The body is the fixed frame of an air slide: it bolts to a machine, guides two 12.66 mm shafts and carries the air cylinder between them. Measured from its front face and the cylinder's axis, the shafts lie 41.3 mm to each side, in bush carriers 19 mm across and 20.4 mm long with 22 x 2.5 mm flanges, one 3 mm below each end; the cylinder's 35 mm square head seats 25 mm back, with a 19 x 10.5 mm nose, four #8 screws on a 26 mm square and an air fitting on one broad side, while the machine takes 1/4-20 screws on 110 x 38.1 mm (broad face) or 27 x 22.2 mm (narrow side), both centred 34.9 mm back, 1/4 in dowels 110 mm apart, or 5/16 in through-screws 47.6 mm apart, 16 mm back. Tooling pulls sideways with 70 N, 145 mm ahead, and stop pads 32.5 mm across knock either end with 1.5 kN; we need 1,000 a year, within 135 mm of width.

At 1,000 a year a casting die doesn't pay, so I saw the body from a 6061-T6 extrusion, mill it and anodise it. The section is 122.4 x 38.1 mm and brings the label channel and arm grooves with it.

A pocket 47.6 mm wide and 48 mm deep turns the block into a U. It clears the head by 6.3 mm each side and leaves the air fitting open to the broad face. The 25 mm floor takes the nose in a 19.05 mm bore, which centres the cylinder.

The 73 mm length sets the bushes' centres 46 mm apart. At 35 N per shaft the front one then carries about 156 N.

The guide bores are 19.05 mm, and open to 22.25 mm only for the last 5.5 mm at each end, where flange and retaining ring sit. Bored through at 22.25 mm, they would leave 0.05 mm to the drilled bolt holes. As cut, 1.65 mm remains.

The model, in build123d:

```python
"""Body."""

import math
from collections import namedtuple
from build123d import *

INCH = 25.4
UP = (Align.CENTER, Align.CENTER, Align.MIN)
DOWN = (Align.CENTER, Align.CENTER, Align.MAX)
DRILL_POINT = 140  # carbide drills
Thread = namedtuple("Thread", "d pitch drill")
NO_8 = Thread(4.17, INCH / 32, 3.45)
QUARTER_UNC = Thread(6.35, INCH / 20, 5.1)
Screw = namedtuple("Screw", "thread length head key clear cbore")
CYLINDER_SCREW = Screw(NO_8, 25.4, 6.86, 3.57, 4.7, 7.6)
SHAFT_Y = 82.55 / 2
EDGE = 0.3  # broken edges
MOUTH = 0.4  # lead-in at the mouths of holes
LEAD = 0.6  # lead-in for the carriers and the cylinder's nose
TOOL_HOLE_Y = 23.8
DOWEL_D, DOWEL_DEPTH = 6.35, 8  # for 1/4 in dowels
DOWEL_DRILL, DOWEL_DRILLED = 6.2, 9
BODY_X, BODY_Y, BODY_H, BODY_CORNER = 38.1, 122.4, 73, 0.5
POCKET_W, POCKET_R, FLOOR_H = 47.6, 5, 25
CHANNEL_W, CHANNEL_FLOOR_W, CHANNEL_DEPTH = 16, 13.5, 1
GROOVE_W, GROOVE_FLOOR_W, GROOVE_DEPTH = 9.5, 8, 0.8  # along the port side of each arm
PATTERN_Z = 34.9  # middle of both mounting patterns
BOLT_Y, BOLT_PITCH = 55, 38.1
BOLT_THREAD_DEPTH, BOLT_CBORE, BOLT_SINK = 12, 8.4, 3  # takes #10 low-head screws from behind
CROSS_HOLE_D, CROSS_HOLE_Z = 8.4, 16  # for 5/16 in screws
SIDE_HOLE_X, SIDE_HOLE_PITCH = 13.5, 22.2
SIDE_THREAD_DEPTH, SIDE_DRILLED = 10, 13
GUIDE_MOUTH_D = 22.25
GUIDE_BORE = 19.05  # for the carriers and for the cylinder's nose
CARRIER_RECESS = 3
RING_GROOVE_D, RING_GROOVE_W = 23.3, 1
CYLINDER_SCREW_SINK = 8
CARRIER_FLANGE_H = 2.5
TIE_PITCH = 26
GUIDES = [(0, -SHAFT_Y), (0, SHAFT_Y)]
TIES = [(x * TIE_PITCH / 2, y * TIE_PITCH / 2) for x, y in ((-1, -1), (1, -1), (1, 1), (-1, 1))]
CARRIER_SEAT = CARRIER_RECESS + CARRIER_FLANGE_H


def point_length(d):
    return d / 2 / math.tan(math.radians(DRILL_POINT / 2))


def drill(d, depth):
    """A blind hole with its drill point, at each of the current locations."""
    Cylinder(d / 2, depth, align=DOWN, mode=Mode.SUBTRACT)
    with Locations((0, 0, -depth)):
        Cone(0, d / 2, point_length(d), align=DOWN, mode=Mode.SUBTRACT)


def bore(d, depth, mouth=0):
    """A flat-bottomed hole, with a chamfer at its mouth."""
    Cylinder(d / 2, depth, align=DOWN, mode=Mode.SUBTRACT)
    if mouth:
        countersink(d, mouth)


def countersink(d, mouth=MOUTH):
    Cone(d / 2, d / 2 + mouth, mouth, align=DOWN, mode=Mode.SUBTRACT)


def face_at(axis, at):
    """The plane of a side face: its normal points out of the piece, and its y runs along the piece's z."""
    normal = Vector(axis)
    return Plane(origin=normal * at, x_dir=Vector(0, 0, 1).cross(normal), z_dir=normal)


def underside(z=0):
    return Plane(origin=(0, 0, z), x_dir=(1, 0, 0), z_dir=(0, 0, -1))


def body_section():
    with BuildSketch() as section:
        RectangleRounded(BODY_X, BODY_Y, BODY_CORNER)
        side, floor = BODY_Y / 2, BODY_Y / 2 - CHANNEL_DEPTH
        Polygon((-CHANNEL_W / 2, side), (-CHANNEL_FLOOR_W / 2, floor), (CHANNEL_FLOOR_W / 2, floor), (CHANNEL_W / 2, side),
                align=None, mode=Mode.SUBTRACT)  # label channel
        with Locations(*[(-BODY_X / 2, y) for _, y in GUIDES]):  # grooves of the port side
            Polygon((0, -GROOVE_W / 2), (GROOVE_DEPTH, -GROOVE_FLOOR_W / 2), (GROOVE_DEPTH, GROOVE_FLOOR_W / 2), (0, GROOVE_W / 2),
                    align=None, mode=Mode.SUBTRACT)
    return section.sketch


bolts = [(y * BOLT_Y, PATTERN_Z + z * BOLT_PITCH / 2) for y in (-1, 1) for z in (-1, 1)]
cross_holes = [(y * TOOL_HOLE_Y, CROSS_HOLE_Z) for y in (-1, 1)]
front, back = face_at((1, 0, 0), BODY_X / 2), face_at((-1, 0, 0), BODY_X / 2)
with BuildPart() as body:
    extrude(body_section(), amount=BODY_H)
    with BuildSketch(Plane.YZ):  # cylinder pocket
        with Locations((0, FLOOR_H)):
            RectangleRounded(POCKET_W, BODY_H, POCKET_R, align=(Align.CENTER, Align.MIN))
    extrude(amount=BODY_X, both=True, mode=Mode.SUBTRACT)
    with Locations(*GUIDES):
        Hole(GUIDE_BORE / 2)
    for end in (underside(), Plane.XY.offset(BODY_H)):  # seats of the bushing carriers
        with Locations(end), Locations(*GUIDES):
            bore(GUIDE_MOUTH_D, CARRIER_SEAT, EDGE)
            with Locations((0, 0, -CARRIER_SEAT)):
                countersink(GUIDE_BORE, LEAD)
            with Locations((0, 0, -CARRIER_RECESS)):
                Cylinder(RING_GROOVE_D / 2, RING_GROOVE_W, align=UP, mode=Mode.SUBTRACT)
    with Locations((0, 0, FLOOR_H)):
        bore(GUIDE_BORE, FLOOR_H, LEAD)
    with Locations(underside()):
        countersink(GUIDE_BORE)
        with Locations(*TIES):
            bore(CYLINDER_SCREW.clear, FLOOR_H)
            bore(CYLINDER_SCREW.cbore, CYLINDER_SCREW_SINK, EDGE)
    with Locations(front):
        with Locations(*bolts):
            bore(QUARTER_UNC.drill, BODY_X)
            bore(QUARTER_UNC.d, BOLT_THREAD_DEPTH, EDGE)
        with Locations((-BOLT_Y, PATTERN_Z), (BOLT_Y, PATTERN_Z)):
            drill(DOWEL_DRILL, DOWEL_DRILLED)
            bore(DOWEL_D, DOWEL_DEPTH, MOUTH)
        with Locations(*cross_holes):
            bore(CROSS_HOLE_D, BODY_X, EDGE)
    with Locations(back):
        with Locations(*bolts):
            bore(BOLT_CBORE, BOLT_SINK, EDGE)
        with Locations(*cross_holes):
            countersink(CROSS_HOLE_D, EDGE)
    with Locations(face_at((0, -1, 0), BODY_Y / 2)), Locations((0, PATTERN_Z)):
        with GridLocations(2 * SIDE_HOLE_X, SIDE_HOLE_PITCH, 2, 2):
            drill(QUARTER_UNC.drill, SIDE_DRILLED)
            bore(QUARTER_UNC.d, SIDE_THREAD_DEPTH, EDGE)

result = body.part
```
